This column carries the left end of a benchtop robot's beam; 300 a year. Heights are from the foot of its inner face, and depths from its middle. The base has M6 slot nuts 15 and 95 mm up, 33 mm ahead and behind, and 4 mm dowels at 33 up, 45 ahead and 73 up, 46 behind. The beam, 96 mm high and centred 406 mm up, has M4 threads 43.5 mm above and below its centre, 21 mm ahead and 8.8 mm behind, and dowels 35.5 mm above and below, 9 mm behind. Four leads enter 53 mm up and leave 394 mm up, 24 mm behind; a key must reach the belt screw at 406 up, 4 ahead. A pendant hanger (M3 screws 265 and 285 mm up) and the beam's cover (M3 screws 386.5 and 425.5 mm up, 20 mm out from the inner face) sit on the front edge, and a cap on the top (M3 screws 45.5 mm ahead and behind). It may lean 0.05 mm under 60 N sideways, over 248 mm of free height.

Leads have to climb inside and screws have to pull on solid metal, so the section is an extrusion with three rooms and ribs between them: 6063, 25 x 100 mm, 454 mm long, level with the beam's top.

The inner wall is 5 mm thick and the outer one 3 mm. M6 screws go in through 12 mm holes in the outer wall and clamp only the inner one, so tightening cannot crush the column. The beam's M4 screws pass right through, in two solid ribs. The leads have the rear room, 28 mm wide, with an 18 mm hole at each end.

With both ends held, 60 N bends the column by 60 x 248³ / (12 x 69,000 x 103,000) = 0.01 mm.

In each dowel pair one hole is round and the other a slot, so that small errors of pitch do not jam the joint. A 4.5 mm hole lets the key through to the belt screw.

The model, in build123d:

```python
"""Left column."""

from build123d import *

UP = (0, 0, 1)
RIGHT = (1, 0, 0)
LEFT = (-1, 0, 0)
FRONT = (0, -1, 0)
CUT = Mode.SUBTRACT
PITCH = {3: 0.5, 4: 0.7, 5: 0.8, 6: 1, 10: 1.5}
CLEAR = {3: 3.4, 4: 4.5, 5: 5.5, 6: 6.6}
PIN_L = 12
PIN_SLIP = 4.02
PIN_DEEP, PIN_SLOT = PIN_L / 2 + 1, 4.6  # where a pair of them is pressed into an extrusion, the second enters a slot
BASE_W = 444
BASE_Z = 40
SIDE_SLOTS = (15, 95)
SIDE_PORTS = (33, 73)
LEAD_Y, LEAD_Z, LEAD_D = 470, 93, 18  # way from the base into the columns
COLUMN_T, COLUMN_W, COLUMN_H, COLUMN_Y = 25, 100, 454, 446
COLUMN_IN, COLUMN_OUT, COLUMN_ROOMS = 5, 3, [(-40, -26), (-16, 4), (14, 42)]
COLUMN_BOLT, PLUG_D, COLUMN_CAP_SCREW, COLUMN_GROOVE = 33, 12, 45.5, 41
COLUMN_PINS = tuple(zip((-45, 46), SIDE_PORTS))
COLUMN_FRONT = COLUMN_Y - COLUMN_W / 2
END_PIN = (35.5, 4)
PORT_Y = 43.5
PORT_Z = (4.2, 34)
COVER_Z = 63
COVER_SCREW = 19.5
X_JACK_Z = 17
BEAM_Z = 446
BEAM_BACK = COLUMN_FRONT + COVER_Z
X_COVER_SCREW = 242
Z_LEADS = (434, 18)
HANGER_X = -BASE_W / 2 - COLUMN_T / 2
HANGER_SCREWS = (305, 325)


def frame(origin, z_dir, x_dir=None):
    return Plane(origin, x_dir=x_dir or ((0, 1, 0) if abs(z_dir[0]) > 0.9 else (1, 0, 0)), z_dir=z_dir).location


def mid(size):
    return -size / 2, size / 2


def both(*values):
    return [side * value for value in values for side in (-1, 1)]


def grid(xs, ys, zs):
    """All points with these coordinates; each is a number or a list."""
    xs, ys, zs = ([v] if isinstance(v, (int, float)) else v for v in (xs, ys, zs))
    return [(x, y, z) for x in xs for y in ys for z in zs]


def block(x, y, z, mode=Mode.ADD):
    """A block between these limits."""
    with Locations((min(x), min(y), min(z))):
        Box(abs(x[1] - x[0]), abs(y[1] - y[0]), abs(z[1] - z[0]), align=Align.MIN, mode=mode)


def outline(plane, corners):
    """A sketch through corners (a, b) or (a, b, radius)."""
    with BuildSketch() as sketch:
        with BuildLine():
            Polyline(*[c[:2] for c in corners], close=True)
        make_face()
        for a, b, *radius in corners:
            if radius and radius[0]:
                fillet(sketch.vertices().sort_by_distance((a, b, 0))[0], radius[0])
    return plane * sketch.sketch


def prism(plane, corners, amount, mode=Mode.ADD):
    extrude(outline(plane, corners), amount=amount, dir=plane.z_dir, mode=mode)


def rounded(a, b, radius):
    """The corners of a rectangle between these limits."""
    return [(a[0], b[0], radius), (a[1], b[0], radius), (a[1], b[1], radius), (a[0], b[1], radius)]


def holes(points, way, d, depth, counterbore=None, countersink=None, point=False):
    """Holes into a face that looks toward way; counterbore is (diameter, depth)."""
    top = (Align.CENTER, Align.CENTER, Align.MAX)
    with Locations(*[frame(p, way) for p in points]):
        Cylinder(d / 2, depth, align=top, mode=CUT)
        if counterbore:
            Cylinder(counterbore[0] / 2, counterbore[1], align=top, mode=CUT)
        if countersink:
            Cone(d / 2, countersink / 2, (countersink - d) / 2, align=top, mode=CUT)
        if point:
            with Locations((0, 0, -depth)):
                Cone(0, d / 2, 0.3 * d, align=top, mode=CUT)


def tapped(points, way, size, depth):
    """Blind tapped holes, drilled three pitches deeper than the thread."""
    holes(points, way, size - PITCH[size], depth + 3 * PITCH[size], counterbore=(size, depth), point=True)


def reamed(points, way, d):
    """Blind holes for half of a small dowel."""
    holes(points, way, d, PIN_DEEP, countersink=d + 0.6, point=True)


def slots(points, way, length, width, depth, angle=0):
    """Round-ended slots of this overall length."""
    with BuildSketch(*[Plane(frame(p, way)) for p in points]) as sketch:
        SlotOverall(length, width, rotation=angle)
    extrude(sketch.sketch, amount=depth, dir=-Vector(way), mode=CUT)


def dowel_slot(point, way, angle=0, depth=PIN_DEEP):
    """Takes the second small dowel of a pair closely across, and with play toward the first."""
    slots([point], way, PIN_SLOT, PIN_SLIP, depth, angle)
    chamfer(edges(Select.LAST).group_by(Axis(point, way))[-1], 0.3)


def column_bar():
    """The extruded section; x = 0 is the inner face of the right-hand column."""
    with BuildPart() as bar:
        prism(Plane.XY, rounded((0, COLUMN_T), mid(COLUMN_W), 1), COLUMN_H)
        for y in COLUMN_ROOMS:
            prism(Plane.XY, rounded((COLUMN_IN, COLUMN_T - COLUMN_OUT), y, 1.5), COLUMN_H, CUT)
        for y in both(COLUMN_GROOVE):
            block((0, 1), (y - 1, y + 1), (0, COLUMN_H), CUT)
    return bar.part


COLUMN_BASE_PINS = [(0, y, z) for y, z in COLUMN_PINS]
COLUMN_BEAM_PINS = grid(0, BEAM_BACK - END_PIN[1] - COLUMN_Y, [BEAM_Z - BASE_Z + y for y in both(END_PIN[0])])


def drilled_column(leads):
    with BuildPart() as column:
        add(column_bar())
        holes(grid(COLUMN_T, both(COLUMN_BOLT), SIDE_SLOTS), RIGHT, CLEAR[6], COLUMN_T, counterbore=(PLUG_D, COLUMN_OUT + 2))
        holes(grid(COLUMN_T, [BEAM_BACK - z - COLUMN_Y for z in PORT_Z], [BEAM_Z - BASE_Z + y for y in both(PORT_Y)]), RIGHT, CLEAR[4], COLUMN_T)
        for z, d in ((LEAD_Z, LEAD_D), leads):
            holes([(0, LEAD_Y - COLUMN_Y, z - BASE_Z)], LEFT, d, COLUMN_IN + 2)
        tapped(grid(X_COVER_SCREW - BASE_W / 2, -COLUMN_W / 2, [BEAM_Z - BASE_Z + y for y in both(COVER_SCREW)]), FRONT, 3, 6.8)
        tapped(grid(COLUMN_T / 2, both(COLUMN_CAP_SCREW), COLUMN_H), UP, 3, 8)
        for (first, second), angle in ((COLUMN_BASE_PINS, 0), (COLUMN_BEAM_PINS, 90)):
            reamed([first], LEFT, PIN_SLIP)
            dowel_slot(second, LEFT, angle)
    return column.part


right = drilled_column(Z_LEADS)
with BuildPart() as column:
    add(right)
    mirror(about=Plane.YZ, mode=Mode.REPLACE)
    tapped(grid(HANGER_X + BASE_W / 2, -COLUMN_W / 2, [z - BASE_Z for z in HANGER_SCREWS]), FRONT, 3, 7)
    holes([(-COLUMN_T, BEAM_BACK - X_JACK_Z - COLUMN_Y, BEAM_Z - BASE_Z)], LEFT, CLEAR[4], COLUMN_T)  # for the key that tightens the X belt

result = column.part
```
